Sliding in two lined bushes of 12.72 mm bore, 90.45 mm apart between centres, this shaft guides one jaw of a pneumatic gripper. From the end held in the jaw, the jaw grips the first 20 mm in a 12.63 mm bore and draws it home with an M6 screw reaching 11.7 mm in; the near bush's centre moves from 28.9 mm with the jaw closed to 60.7 mm with it open, when the far wiper's outer edge is at 156.7 mm. Closed, the shaft must end before 159.6 mm; at rest and open it takes 555 N across, 72 mm beyond the near bush, among chips and without greasing, and 1,200 are needed a year.

The worst bending is 555 × 72 = 40 N·m. On 12.67 mm that is 200 MPa, which stainless 420 carries. The same steel hardens for the bushes and wipers and resists damp air.

Length is fixed between two limits. At 158 mm the shaft still fills the far wiper when open, with 0.5 mm of full diameter to spare before the chamfer, and stays 1.6 mm inside the limit when closed.

It is turned between a tapped end and a centre hole, induction hardened clear of the thread, then ground. One diameter serves throughout: 0.05 mm of play in the bushes and 0.04 mm of interference in the jaw, so it is ground to one size without steps. The M6 thread is 14 mm deep, and its 17 mm drilling stays within the gripped length, where the jaw supports the shaft. Chamfers of 0.8 mm lead it through the wiper lips.

To run true between centres, it has a 60° seat at each end. The plain end's centre hole is 4 mm wide with a 2 mm pilot, 4 mm deep in all; in a 90° cone without a pilot, a 60° centre would stand on its point. The thread has a 60° countersink of 8 mm, since a 0.2 mm mouth would leave the centre bearing on the thread. The countersink reaches the thread's core 2.6 mm down, which still leaves the screw 9 mm of full thread.

CAD program (build123d, mm):

```python
"""Guide shaft. The tapped end is at Z = 0."""

import math
from build123d import *

MOUTH = 0.2  # at the mouth of a tapped or plain hole
M6 = (6, 1.0, 5.0)
DRILL_POINT = 140
GUIDE_D = 12.7
SHAFT_D = GUIDE_D - 0.03
SHAFT_L, SHAFT_CHAMFER, SHAFT_CENTRE_D = 158, 0.8, 4
SHAFT_TAP, SHAFT_DRILL = 14, 17
CENTRE_ANGLE = 60  # of the lathe's and grinder's centres
SHAFT_PILOT_D, SHAFT_PILOT = 2, 4  # keeps the centre's point free; depth from the end face
THREAD_SEAT_D = 8  # countersink that keeps the centre off the thread
STANDING = (Align.CENTER, Align.CENTER, Align.MIN)
HANGING = (Align.CENTER, Align.CENTER, Align.MAX)


def point_length(d):
    """Length of a drill's point."""
    return d / 2 / math.tan(math.radians(DRILL_POINT / 2))


def centre_length(d):
    """Length of a centre's cone, from that diameter to its point."""
    return d / 2 / math.tan(math.radians(CENTRE_ANGLE / 2))


def on_face(outward, points):
    """Places on a face, with Z pointing out of it."""
    return [Plane(point, z_dir=outward).location for point in points]


def hole_shape(*steps):
    """A hole under Z = 0, revolved through (diameter, depth) steps."""
    corners = [(d / 2, -depth) for d, depth in steps]
    if steps[-1][0]:
        corners.append((0, corners[-1][1]))
    with BuildPart() as hole:
        with BuildSketch(Plane.XZ):
            with BuildLine():
                Polyline((0, 0), *corners, close=True)
            make_face()
        revolve(axis=Axis.Z)
    return hole.part


def tapped_hole(thread, tapped, drilled):
    d, _, core = thread
    return hole_shape((d + 2 * MOUTH, 0), (d, MOUTH), (d, tapped), (core, tapped), (core, drilled), (0, drilled + point_length(core)))


with BuildPart() as shaft:
    Cylinder(SHAFT_D / 2, SHAFT_L, align=STANDING)
    chamfer(shaft.edges().filter_by(GeomType.CIRCLE), SHAFT_CHAMFER)
    with Locations(on_face((0, 0, -1), [(0, 0, 0)])):
        add(tapped_hole(M6, SHAFT_TAP, SHAFT_DRILL), mode=Mode.SUBTRACT)
        Cone(0, THREAD_SEAT_D / 2, centre_length(THREAD_SEAT_D), align=HANGING, mode=Mode.SUBTRACT)  # seat for a centre
    with Locations((0, 0, SHAFT_L)):
        Cone(0, SHAFT_CENTRE_D / 2, centre_length(SHAFT_CENTRE_D), align=HANGING, mode=Mode.SUBTRACT)  # centre hole
        Cylinder(SHAFT_PILOT_D / 2, SHAFT_PILOT, align=HANGING, mode=Mode.SUBTRACT)  # its pilot

result = shaft.part
```
